A subsea thruster's motor drives its propeller directly through this shaft, at 1,200 rpm with 30 N m, 45 at peak, and up to 1.1 kN of thrust either way. From the propeller's drive pin (8 mm, z 0, propeller end positive), it carries a tail bearing 20 × 42 × 12 from z −257 to −245, a magnet rotor of 30 mm bore from −228 to −83 that goes on from the tail, a nose bearing 25 × 47 × 16 from −67 to −51, a hard seal sleeve of 22 mm bore from −22 to −7, and a propeller with a 22.2 mm bore that seats at 26 and is held by an M16 nut from 34 to 54. Oil surrounds it behind the seal and sea water in front; 70 are made a year.

The propeller end stands in the sea, so the shaft is 316, turned from each end with a tailstock. It is 313 mm long.

Diameters fall away from a 36 mm collar both ways, so every ring slides on from its own end. The rotor seat is 29.95, which leaves a film for adhesive. The nose bearing bears on a 30 mm shoulder. Beyond its seat the shaft drops to 24, so the bearing passes freely, then to 22 for sleeve and propeller. The tail shoulder stands 0.15 off its bearing, so the two bearings don't preload each other.

The pin takes the torque at z 0, so the M16 thread carries none of it. At 45 N m the 22 mm section sees 16 × 45,000 / (π × 22³) = 22 MPa. Even four times that at the pin's hole stays below 316's yield in shear, about 118 MPa.

The part in FreeCAD (millimetres):

```python
"""Propeller shaft."""

import FreeCAD as App
import Part
from FreeCAD import Vector

SLIP = 0.05  # clearance of a spigot, taken off its diameter
X = Vector(1, 0, 0)
STATOR_Z = (-228, -83)
SHAFT_D, ROTOR_SEAT, TAIL_JOURNAL, SHAFT_SHOULDER, SHAFT_END = 25, 30, 20, 26, 56
PROP_SEAT, SEAL_SLEEVE_Z = 22, (-22, -7)  # the shaft steps down from the bearing to the seal's hard sleeve
NOSE_IN = -67
TAIL_IN = -245
NOSE_BEARING = (25, 47, 16)
TAIL_BEARING = (20, 42, 12)
END_PLAY = 0.15


def turned(*profile):
    """Revolves a half section of (diameter, z) about z; a third number chamfers that corner."""
    corners = [Vector(p[0] / 2, 0, p[1]) for p in profile]
    points = []
    for i, corner in enumerate(corners):
        if len(profile[i]) == 3:
            for neighbour in (corners[i - 1], corners[i + 1]):
                points.append(corner + (neighbour - corner).normalize() * profile[i][2])
        else:
            points.append(corner)
    face = Part.Face(Part.makePolygon(points + points[:1]))
    return face.revolve(Vector(0, 0, 0), Vector(0, 0, 1), 360)


end = TAIL_IN - TAIL_BEARING[2]
shaft = turned(
    (0, end), (TAIL_JOURNAL, end, 0.8), (TAIL_JOURNAL, TAIL_IN + END_PLAY),
    (26, TAIL_IN + END_PLAY), (26, TAIL_IN + 4),
    (ROTOR_SEAT - SLIP, TAIL_IN + 4, 0.8), (ROTOR_SEAT - SLIP, STATOR_Z[1]),
    (36, STATOR_Z[1]), (36, NOSE_IN - 6),
    (ROTOR_SEAT, NOSE_IN - 6), (ROTOR_SEAT, NOSE_IN),
    (SHAFT_D, NOSE_IN), (SHAFT_D, NOSE_IN + NOSE_BEARING[2] + 0.5),
    (SHAFT_D - 1, NOSE_IN + NOSE_BEARING[2] + 2), (SHAFT_D - 1, SEAL_SLEEVE_Z[0]),
    (PROP_SEAT, SEAL_SLEEVE_Z[0]), (PROP_SEAT, SHAFT_SHOULDER, 1),
    (13, SHAFT_SHOULDER), (13, SHAFT_SHOULDER + 4),
    (16, SHAFT_SHOULDER + 4), (16, SHAFT_END, 1.3), (0, SHAFT_END),
)
cross_hole = Part.makeCylinder(8 / 2, 2 * PROP_SEAT, Vector(-PROP_SEAT, 0, 0), X)

result = shaft.cut(cross_hole)
Part.show(result)
```
